Users watch a pipetting machine through its lift-up door, and this is the clear part of that door. Datum: the centre of the door frame's rebate.

- The aluminium frame's rebate is 766 x 522 with corners of radius 24, and 14 deep. Its front lip is 4 wide. Double-sided foam tape, 3 wide and 1 thick, bonds the pane to the lip's back, and clips press from behind.
- An aluminium handle outside and a bar inside clamp through the pane with M4 screws at x ±75 and ±225, 215 below the datum.
- The door opens to just past horizontal and stays there, so the pane must carry its own weight flat.
- Room temperature runs from 10 to 35 °C; fitting is done at 20 °C.
- It should dim the interior slightly and must not shatter into sharp splinters as glass does.
- 150 a year.

Tinted acrylic is clear, light and safer than glass when it breaks. As a flat outline with four holes, the pane is laser-cut from sheet, without a tool.

Acrylic grows about three times as much as the aluminium round it. Over 15 K the difference is 764 x 47 x 10⁻⁶ x 15 = 0.54 mm, or 0.27 a side. I make the pane 764 x 520 with 23 mm corners, which leaves 1 mm all round and still laps the lip by 3 mm. The handle's holes are 5.5 mm for M4 screws, so the pane can creep past the handle too.

The thickness is 5 mm. Lying flat, the 2.4 kg pane then sags by about 0.9 mm at its middle when simply supported at its edges; 3 mm sheet would sag by about 2.5 and look slack.

CAD program (build123d, mm):

```python
"""Door pane, upright as in the shut door: z is up and -y the outside. The centre of the frame's rebate is at x = 0, z = 347."""

from build123d import *

BACK = (0, 1, 0)
BELOW = (Align.CENTER, Align.CENTER, Align.MAX)
CLEAR = {3: 3.4, 4: 4.5, 5: 5.5}


def row(pitch, count, middle=0.0):
    return [middle + pitch * (k - (count - 1) / 2) for k in range(count)]


def both(half):
    return (-half, half)


def middle(span):
    return sum(span) / 2


def grown(span, by):
    return (span[0] - by, span[1] + by)


DOOR_X = 394
DOOR_Y = (-22, -6)
DOOR_Z = (75, 619)
DOOR_R = 35
DOOR_BAR = 15
DOOR_LIP, DOOR_REBATE, PANE_T, PANE_PLAY, TAPE_T = 2, 4, 5, 1, 1  # the foam tape lets the pane grow and shrink
PANE_Y = (DOOR_Y[0] + DOOR_LIP + TAPE_T, DOOR_Y[0] + DOOR_LIP + TAPE_T + PANE_T)
HANDLE_Z = 132
HANDLE_SCREW_XS = row(150, 4)


def facing(points, out, frame=Location()):
    """Places at the points whose z axis points along out."""
    return [frame * Plane(origin=p, z_dir=out).location for p in points]


def drilled(points, out, d, depth):
    with Locations(*facing(points, out)):
        Cylinder(d / 2, depth, align=BELOW, mode=Mode.SUBTRACT)


def field(us, vs, r=0, mode=Mode.ADD):
    """A rectangle of the sketch from edge to edge."""
    with Locations((middle(us), middle(vs))):
        RectangleRounded(us[1] - us[0], vs[1] - vs[0], r, mode=mode) if r else Rectangle(us[1] - us[0], vs[1] - vs[0], mode=mode)


def upright(y):
    """Drawn in x and z, extruded toward the front."""
    return Plane.XZ.offset(-y)


def door_outline(inset, mode=Mode.ADD):
    field(both(DOOR_X - inset), grown(DOOR_Z, -inset), DOOR_R - inset, mode)


with BuildPart() as pane:
    with BuildSketch(upright(PANE_Y[1])):
        door_outline(DOOR_BAR - DOOR_REBATE + PANE_PLAY)
    extrude(amount=PANE_T)
    drilled([(x, PANE_Y[1], HANDLE_Z) for x in HANDLE_SCREW_XS], BACK, CLEAR[5], PANE_T)

result = pane.part
```
